- Closes the outer end of a drone arm's motor mount, and shows a green light outward so that the pilot can see the aircraft.
- Datum: the mount's end face and the arm's axis, in mm.
- The mount has a bore of 35, open for 5.5 behind the face, in a ring 42 across.
- A slit 3.5 wide cuts through this ring at the bottom. From 16 behind the face it runs on down to 32 below the axis. Spray must not blow into its end.
- The lamp is a round board, 29.6 across and 1.6 thick, with green diodes on its face and a lead from behind. It has to be held square to the axis.
- The motor's rim turns 41 above the axis.
- Sun, crop-chemical mist, hosing, and knocks when the arms are folded.
- Six to an aircraft, 6,000 a year.

It must pass light and take knocks, so it is moulded in green polycarbonate. For the sun this must be a UV-stabilised grade. Solvents in crop chemicals can craze polycarbonate where it is stressed, and this is still to be tried on bonded lenses with the chemicals in use.

A spigot 5 mm long enters the 35 mm bore, tapering slightly so that it starts easily, and a 43 mm flange covers the joint. The lens is bonded in.

The lamp board goes in from behind and is glued against a ledge inside, 5 mm beyond the mount's face. The ledge sets it square without any other part. In front of it the dome runs on to 24 mm, with walls of about 3 mm, and its front has a shallow ring-shaped recess. Eight fins stand round the outside, between flange and dome.

The slit's end needs a cover too. A tab on the flange, 14 mm wide and 3.5 mm thick, reaches 30 mm below the axis. The flange itself closes the slit's end in the ring. The deeper end lies 16 mm behind the tab, which shields it only from straight ahead and stops 2 mm short of its bottom, so the tab alone would let spray blow in. That end is therefore plugged with neutral-cure silicone sealant, from 21 to 32 mm below the axis and 5 mm deep. This is done once the mount's clamp bolts are tight, as they narrow the slit, and before the lens is bonded in, while no tab is in the way. The tab is also the place for the gate, where its mark is out of the light.

The part in FreeCAD (millimetres):

```python
"""Lens. Z = 0 is the mount's end face; Z points outward along the arm's axis, and X down."""

import FreeCAD as App
import Part
from FreeCAD import Vector
from math import radians, tan

TUBE_D = 35
KEEL_DEPTH = 32
LENS_D, LENS_DOME_D, LENS_LENGTH = 43, 36, 24
LENS_SPIGOT, LENS_RIBS, LENS_TAB = 5, 8, 3.5
LENS_STEP, LENS_ROUND, LENS_EYE_D, LENS_BOSS_D = 10, 4.5, 20, 10
LAMP_SEAT = 5


def oblong(x0, x1, half, z):
    return [Vector(x1, half, z), Vector(x0, half, z), Vector(x0, -half, z), Vector(x1, -half, z)]


def drafted(x0, x1, half, z0, z1, draft):
    """A prism that has this oblong outline at the height z0 and widens upward by the draft."""
    out = (z1 - z0) * tan(radians(draft))
    low = oblong(x0, x1, half, z0)
    high = oblong(x0 - out, x1 + out, half + out, z1)
    sides = [[low[k - 1], low[k], high[k], high[k - 1]] for k in range(4)]
    faces = [Part.Face(Part.makePolygon(outline + outline[:1])) for outline in (low[::-1], *sides, high)]
    return Part.Solid(Part.Shell(faces))


def spun(profile):
    """A solid of revolution: (radius, z) points about Z."""
    points = [Vector(r, 0, z) for r, z in profile]
    return Part.Face(Part.makePolygon(points + points[:1])).revolve(Vector(0, 0, 0), Vector(0, 0, 1), 360)


LENS_ROOM = [(0, -LENS_SPIGOT), (15.6, -LENS_SPIGOT), (15.2, LAMP_SEAT), (14.2, LAMP_SEAT), (13.9, LENS_LENGTH - 5.5), (12, LENS_LENGTH - 3.6),
             (0, LENS_LENGTH - 3.6)]

dome, eye, boss = LENS_DOME_D / 2, LENS_EYE_D / 2, LENS_BOSS_D / 2
lens = spun([(0, -LENS_SPIGOT), (TUBE_D / 2 - 0.25, -LENS_SPIGOT), (TUBE_D / 2 - 0.05, 0), (LENS_D / 2, 0), (LENS_D / 2 - 0.2, 2.5),
             (dome, 3), (dome - 0.2, LENS_STEP), (dome - 1, LENS_STEP + 0.3), (dome - 1.5, LENS_LENGTH), (0, LENS_LENGTH)])
lens = lens.makeFillet(LENS_ROUND, [e for e in lens.Edges if e.CenterOfMass.z > LENS_LENGTH - 0.01])
lens = lens.cut(spun([(0, LENS_LENGTH - 0.3), (boss - 0.5, LENS_LENGTH - 0.3), (boss, LENS_LENGTH - 1.5), (eye - 0.5, LENS_LENGTH - 1.5),
                      (eye, LENS_LENGTH), (0, LENS_LENGTH)]))

fin = drafted(14.4, LENS_D / 2 - 0.4, 1.1, 1, LENS_LENGTH - 5, -1)
fin = fin.common(spun([(0, 0), (LENS_D / 2, 0), (LENS_D / 2 - 0.8, 13), (14.8, LENS_LENGTH - 5.5), (0, LENS_LENGTH - 5.5)]))
fins = [fin.rotated(Vector(0, 0, 0), Vector(0, 0, 1), (k + 0.5) * 360 / LENS_RIBS) for k in range(LENS_RIBS)]
tab = drafted(LENS_D / 2 - 3, KEEL_DEPTH - 2, 7, 0, LENS_TAB, -2)  # the tab shields the mount's slit, whose deeper end is plugged with sealant
lens = lens.multiFuse(fins + [tab]).removeSplitter()
lens = lens.cut(spun(LENS_ROOM)).removeSplitter()

result = lens
Part.show(result)
```
